This cover closes the rounded left corner at one leg tip of a pallet robot, 300 a year.

Datum: the vertical line where the two outer mounting faces, flank and end, would meet. Heights from the ground; mm.

- Flank: cover from the corner to a 3 thick panel's edge at 246.5, flush with it.
- End: cover to the leg's edge at 216.
- Outer corner radius 63, matching the bumper's lip; the bumper stands 12 proud.
- Deck underside at 164; the bumper's lip hides edges below 66.
- A safety scanner behind the corner needs open air from 66 to 80 high, from 216.5 along the flank, round the corner and across the whole end.
- Stop-button well: 60 diameter, flank at 161.5, height 118.
- Signal lens: 100 × 14, round-ended, end at 140, height 147.
- Sensor bezel: 15 diameter, end at 188, height 105.
- M3 threads in the 6 thick walls behind: flank at 229.5, height 156; end at 198, height 126.
- Removable from outside.

The cover closes the corner above the scanner's opening, and the bumper, which stands further out, shields it from knocks. I choose 3 mm black acrylic, which is coloured through and lies flush with the panel. At 300 a year a mould would not pay, so the blank is laser-cut and bent hot over a form to the 63 mm outer radius.

The scanner must look through open air, so the lower edge is at 80 mm all round the corner and across the end. Only a short tongue beside the panel reaches down to 58 mm, behind the bumper's lip.

The stop well is open at its full 60 mm. The lens window has 0.4 mm of play all round, and the sensor's hole is 16 mm.

Two M3 screws, one in each face, hold the cover through 3.6 mm holes. The top edge stops 0.5 mm under the deck.

The part in FreeCAD (millimetres):

```python
"""Left tip cover.

The origin is the middle of the robot, on the ground; +Y is its left side, and the leg tips point to -X.
The brief's datum line stands at x = -601.5, y = 536: distances along the flank run from it toward +X, and along the end toward -Y.
"""

import math

import FreeCAD as App
import Part
from FreeCAD import Vector

LENGTH, WIDTH, HEIGHT, CORNER_R = 1233, 1102, 170, 75
BUMPER_T = 12
SKIN_X, SKIN_Y, SKIN_R = LENGTH / 2 - BUMPER_T, WIDTH / 2 - BUMPER_T, CORNER_R - BUMPER_T
SKIN_T = 3
PLATE = 6
SEAM = 0.5
LEG_Y = 320
FLANK_X = 355  # half length of the red panels
DECK_Z = HEIGHT - PLATE
SIGNAL, SIGNAL_Y, SIGNAL_Z = (100, 14), 396, 147
STOP_BUTTON = (440, 118)
STOP_WELL = 60
LEG_SENSOR, LEG_SENSOR_EYE = (348, 105), 16
SCAN_X, SCAN_TOP, SCAN_R = 385, 80, 6  # an open slot round the corner, just over the bumper
SKIN_FOOT, SKIN_SCREW_Z = 58, 156  # the skins tuck behind the bumper's lip, and come off without it
COVER_SIDE_SCREWS = [(372, SKIN_SCREW_Z)]
COVER_END_SCREWS = [(338, 126)]
COVER_HOLE = 3.6
WALL_X, WALL_Y = SKIN_X - SKIN_T, SKIN_Y - SKIN_T


def flank_bore(d, x, z):
    """A cylinder through the flank."""
    return Part.makeCylinder(d / 2, 3 * SKIN_T, Vector(x, WALL_Y - SKIN_T, z), Vector(0, 1, 0))


def end_bore(d, y, z):
    """A cylinder through the leg's tip."""
    return Part.makeCylinder(d / 2, 3 * SKIN_T, Vector(-WALL_X + SKIN_T, y, z), Vector(-1, 0, 0))


# The skin: a flank and an end, joined by a round corner
side_x = -(FLANK_X + SEAM)
corner_x, corner_y = -SKIN_X + SKIN_R, SKIN_Y - SKIN_R
wall_r = SKIN_R - SKIN_T
c = math.sqrt(0.5)

p1 = Vector(side_x, SKIN_Y, SKIN_FOOT)
p2 = Vector(corner_x, SKIN_Y, SKIN_FOOT)
outer_mid = Vector(corner_x - c * SKIN_R, corner_y + c * SKIN_R, SKIN_FOOT)
p3 = Vector(-SKIN_X, corner_y, SKIN_FOOT)
p4 = Vector(-SKIN_X, LEG_Y, SKIN_FOOT)
p5 = Vector(-WALL_X, LEG_Y, SKIN_FOOT)
p6 = Vector(-WALL_X, corner_y, SKIN_FOOT)
inner_mid = Vector(corner_x - c * wall_r, corner_y + c * wall_r, SKIN_FOOT)
p7 = Vector(corner_x, WALL_Y, SKIN_FOOT)
p8 = Vector(side_x, WALL_Y, SKIN_FOOT)

profile = Part.Wire([
    Part.LineSegment(p1, p2).toShape(),
    Part.Arc(p2, outer_mid, p3).toShape(),
    Part.LineSegment(p3, p4).toShape(),
    Part.LineSegment(p4, p5).toShape(),
    Part.LineSegment(p5, p6).toShape(),
    Part.Arc(p6, inner_mid, p7).toShape(),
    Part.LineSegment(p7, p8).toShape(),
    Part.LineSegment(p8, p1).toShape(),
])
cover = Part.Face(profile).extrude(Vector(0, 0, DECK_Z - SEAM - SKIN_FOOT))

# Stop button
cover = cover.cut(flank_bore(STOP_WELL, -STOP_BUTTON[0], STOP_BUTTON[1]))

# Scanner's slot, which runs out at the leg's tip
scan = Part.makeBox(LENGTH, WIDTH, SCAN_TOP, Vector(-SCAN_X - LENGTH, 0, 0))
scan_edges = [
    edge for edge in scan.Edges
    if abs(edge.CenterOfMass.x + SCAN_X) < 0.01 and abs(edge.CenterOfMass.z - SCAN_TOP) < 0.01
]
cover = cover.cut(scan.makeFillet(SCAN_R, scan_edges))

# Signal light and leg sensor
signal_r = (SIGNAL[1] + 0.8) / 2
signal_half = (SIGNAL[0] + 0.8) / 2
y0 = SIGNAL_Y - signal_half + signal_r
y1 = SIGNAL_Y + signal_half - signal_r
z0, z1 = SIGNAL_Z - signal_r, SIGNAL_Z + signal_r
x = -WALL_X + SKIN_T
slot = Part.Wire([
    Part.LineSegment(Vector(x, y0, z0), Vector(x, y1, z0)).toShape(),
    Part.Arc(Vector(x, y1, z0), Vector(x, y1 + signal_r, SIGNAL_Z), Vector(x, y1, z1)).toShape(),
    Part.LineSegment(Vector(x, y1, z1), Vector(x, y0, z1)).toShape(),
    Part.Arc(Vector(x, y0, z1), Vector(x, y0 - signal_r, SIGNAL_Z), Vector(x, y0, z0)).toShape(),
])
cover = cover.cut(Part.Face(slot).extrude(Vector(-3 * SKIN_T, 0, 0)))
cover = cover.cut(end_bore(LEG_SENSOR_EYE, *LEG_SENSOR))

# Screws
for x, z in COVER_SIDE_SCREWS:
    cover = cover.cut(flank_bore(COVER_HOLE, -x, z))
for y, z in COVER_END_SCREWS:
    cover = cover.cut(end_bore(COVER_HOLE, y, z))

result = cover.removeSplitter()
Part.show(result)
```
